The thigh of a walking toy robot is two joint drives set end to end, and this part makes them one rigid link. Take the hip axis as datum; the knee axis is 57 mm below. The hip drive points down, leaning 3 degrees forward, and the knee drive points up, leaning 27 degrees forward. Each is 20 mm wide and ends 27 mm from its axis, with a swelling to 27.6 mm. Its flanks are 23 mm apart, with 1.7 mm screws 25 mm along and 8 mm to each side of its middle line. At that end only the flanks' corners are flat, beyond 22.6 mm along and 5.6 mm off the middle; a raised pad lies between them. A lead crosses between the drives. In a fall a joint passes 1.15 N m before it slips. 40,000 a year.

With so little flat area to hold, thin metal suits better than a moulding. I blank the part from 0.91 mm 5052-H32 and fold it on a multi-slide, which 40,000 a year justifies.

The base is a web 15.2 mm high, 8.6 mm behind the line of the axes, which closes the back of the thigh. Two flanges fold forward from it, 23 mm apart inside, and lie on the drives' flanks. Their ends are cut into ears that fit the flat corners, 0.3 mm clear of the pads, and the drives' own screws pass through them.

1.15 N m over screws 16 mm apart on two flanks is 36 N a screw, or 23 MPa on the edge of the sheet. Each flange also folds in over the knee drive's end as half of a narrow bridge, with 0.5 mm between the halves. The space between the flanges is left to the lead.

The bridge's fold line decides how strong the knee drive's front ears are. Close over the drive's end, at 28 mm from the knee axis, the fold would need a slot to free it, which would leave each ear on a neck 1.7 mm wide, 3.2 mm from the screw's line: 36 N x 3.2 mm over 0.91 x 1.7² / 6 mm³ is 260 MPa, and 5052-H32 yields at about 195, so a fall could bend them. I therefore fold the bridge at 31 mm, and bring the flange's edge beside it out to the same line, so that it needs no slot. The ear hangs on a strip 4.7 mm wide, which bears 120 MPa at its root, 11 mm from the screw's line.

CAD program (FreeCAD, mm):

```python
"""Thigh bracket. The origin lies in the plane of the web's rear face, 8.6 mm straight behind the hip axis; x runs up and z forward."""

import math
import FreeCAD as App
import Part
from FreeCAD import Vector

THIGH = 57
HIP_SERVO_LEAN = 3
KNEE_SERVO_LEAN = 27
SHEET = 0.91  # aluminium frame parts; also their inside bend radius
SMALL_CLEAR = 1.9
CASE_FAR = 27
CASE_HALF = 10
CASE_FACE = 11.5
PAD_FAR = 26
EAR_X, EAR_Y = 22.9, 5.9  # inner corner of a bracket's ear; the raised pads keep EAR_GAP from it
EAR_GAP = 0.3
SCREW_FAR = 25
SCREW_Y = 8


def polygon(corners):
    """A face through corners (x, y) or (x, y, radius)."""
    points = [Vector(corner[0], corner[1], 0) for corner in corners]
    rounds = []
    for i, (corner, point) in enumerate(zip(corners, points)):
        if len(corner) == 2:
            rounds.append((point, None, point))
            continue
        radius = corner[2]
        before = (points[i - 1] - point).normalize()
        after = (points[(i + 1) % len(points)] - point).normalize()
        half = before.getAngle(after) / 2
        reach = radius / math.tan(half)
        middle = point + (before + after).normalize() * (radius / math.sin(half) - radius)
        rounds.append((point + before * reach, middle, point + after * reach))
    edges = []
    for (first, middle, last), following in zip(rounds, rounds[1:] + rounds[:1]):
        if middle is not None:
            edges.append(Part.Arc(first, middle, last).toShape())
        edges.append(Part.LineSegment(last, following[0]).toShape())
    return Part.Face(Part.Wire(edges))


def about_x(half):
    """Corners of one half, closed by their mirror image in the x axis."""
    return [*half, *[(x, -y, *radius) for x, y, *radius in reversed(half)]]


def panel(corners, holes=()):
    """A flat of a sheet part. holes: (x, y, d)."""
    flat = polygon(corners).extrude(Vector(0, 0, SHEET))
    for x, y, d in holes:
        flat = flat.cut(Part.makeCylinder(d / 2, SHEET, Vector(x, y, 0)))
    return flat


BEND = 2 * SHEET  # from the outside of one flat to where the next begins


def fold(start, end):
    """A square bend toward +z, with its flat to the right of start-end, and the placement of its flange.
    A flange's x runs along that line from the foot of this flat's origin, and its y starts where the bend ends."""
    along = (end - start).normalize()
    a, b = start.dot(along), end.dot(along)
    turn = App.Rotation(Vector(0, 0, 1), math.degrees(math.atan2(along.y, along.x)))
    edge = App.Placement(start - along * a, turn)
    section = Part.makePolygon([Vector(a, 0, 0), Vector(b, 0, 0), Vector(b, 0, SHEET), Vector(a, 0, SHEET), Vector(a, 0, 0)])
    bend = Part.Face(section).revolve(Vector(0, 0, BEND), Vector(1, 0, 0), 90)
    flange = edge * App.Placement(Vector(0, BEND, BEND), App.Rotation(Vector(1, 0, 0), 90))
    return bend.transformed(edge.toMatrix()), flange


FLANGE_LINE = CASE_FACE - SHEET
END_EARS = [(EAR_X, CASE_HALF, 0.8), (EAR_X, EAR_Y, 1.2), (PAD_FAR + EAR_GAP, EAR_Y, 0.5)]  # in the servo's x and y

THIGH_WEB_Y, THIGH_WEB_Z = 8.6, (-45, -29.8)
BRIDGE_LINE, BRIDGE_END = CASE_FAR + 4, -5.5  # in the knee servo's x and y; the front ear hangs on the strip inside this line
BRIDGE_GAP = 0.5  # between its two halves


def thigh_bracket():
    """Its base closes the back of the thigh, x running up; its flanges join the two servos end to end, and fold into a bridge over the knee servo's end."""

    def on_servo(origin, lean, way):
        along = Vector(-math.sin(math.radians(lean)), way * math.cos(math.radians(lean)), 0)
        back = Vector(math.cos(math.radians(lean)), way * math.sin(math.radians(lean)), 0)

        def flat(x, y, *rest):
            point = Vector(0, origin, 0) + along * x + back * y
            return (point.y, THIGH_WEB_Y - BEND - point.x, *rest)

        return flat

    hip, knee = on_servo(0, HIP_SERVO_LEAN, -1), on_servo(-THIGH, KNEE_SERVO_LEAN, 1)
    low, high = THIGH_WEB_Z
    ears = about_x(END_EARS)
    corners = [(low, 0), knee(8.5, CASE_HALF, 0.5), knee(EAR_X, CASE_HALF, 0.5), *[knee(*corner) for corner in ears[1:]], knee(BRIDGE_LINE, -CASE_HALF), knee(BRIDGE_LINE, 2.9, 1)]
    corners += [*[hip(*corner) for corner in ears[::-1]], hip(EAR_X + 3.6, CASE_HALF, 0.5), (high, 0.4), (high, 0)]
    holes = [flat(SCREW_FAR, y, SMALL_CLEAR) for flat in (hip, knee) for y in (-SCREW_Y, SCREW_Y)]

    # half of the bridge, on its flange
    start, end = Vector(*knee(BRIDGE_LINE, -CASE_HALF), 0), Vector(*knee(BRIDGE_LINE, BRIDGE_END), 0)
    along = (end - start).normalize()
    a, b = start.dot(along), end.dot(along)
    bridge_bend, place = fold(start, end)
    bridge = panel([(a, 0), (b, 0), (b, FLANGE_LINE - BRIDGE_GAP / 2), (a, FLANGE_LINE - BRIDGE_GAP / 2)])
    flange = panel(corners, holes).multiFuse([bridge_bend, bridge.transformed(place.toMatrix())])

    # the flanges mirror each other
    bend, place = fold(Vector(low, FLANGE_LINE, 0), Vector(high, FLANGE_LINE, 0))
    side = bend.fuse(flange.transformed(place.toMatrix()))
    other_side = side.mirror(Vector(0, 0, 0), Vector(0, 1, 0))

    web = panel(about_x([(low, FLANGE_LINE), (high, FLANGE_LINE)]), [((low + high) / 2, 0, 3)])
    return web.multiFuse([side, other_side]).removeSplitter()


result = thigh_bracket()
Part.show(result)
```
